A grinder's cross-feed screw turns in two angular contact bearings, 20 x 47 x 14 mm, mounted back to back. The dial reads 0.01 mm, so the screw may have no end play. Your part stands between the two inner rings and sets the bearings' preload, which the fitter must be able to adjust.

Datum is the slide's front face. The facing ends of the inner rings lie 11 mm behind it and 4 mm in front of it. The rings are 28.5 mm across outside. The shaft between them measures 20.01 mm, and the surrounding housing has a 40 mm bore, whose shoulder separates the outer rings.

An M12 nut on the shaft's end clamps rings and part together. The feed adds up to 600 N of thrust. The housing shelters the place from most of the dust. Make 200 a year.

This is a plain sleeve, nominally 15 mm long, the distance from 11 mm behind the face to 4 mm in front of it. Length is the size that matters. With the bearings back to back, facing a little off one end lets the nut draw the inner rings closer, which raises the preload.

The outside is 28 mm, so the sleeve reaches nearly to the edge of the 28.5 mm rings and stays 6 mm clear of the housing. The 20.2 mm bore slides over the shaft with about 0.2 mm of play, so that the ring faces align the sleeve and the shaft doesn't. All edges have 0.5 mm chamfers.

The nut's clamping loads it most: even 20 kN over its end faces of 220 mm² would be 91 MPa. Strength asks for nothing special, so free-cutting steel is used, turned and bored from bar.

The part in OpenSCAD (millimetres):

```openscad
// Cross spacer. z = 0 is its front end, 4 mm in front of the slide's front face; z points back into the slide.

$fn = 96;

FEED_BOSS_H = 18;
FEED_SPIGOT_L = 25;
BEARING_7204 = [20, 47, 14];  // bore, outside diameter, width

BORE_R = 10.1;
OUTER_R = 14;
CHAMFER = 0.5;

// A rectangle from u[0] to u[1] and v[0] to v[1], with chamfered corners.
module oblong(u, v, c) {
    polygon([
        [u[0] + c, v[0]], [u[1] - c, v[0]],
        [u[1], v[0] + c], [u[1], v[1] - c],
        [u[1] - c, v[1]], [u[0] + c, v[1]],
        [u[0], v[1] - c], [u[0], v[0] + c]
    ]);
}

rotate_extrude()
    oblong([BORE_R, OUTER_R], [0, FEED_SPIGOT_L + FEED_BOSS_H - 2 * BEARING_7204[2]], CHAMFER);
```
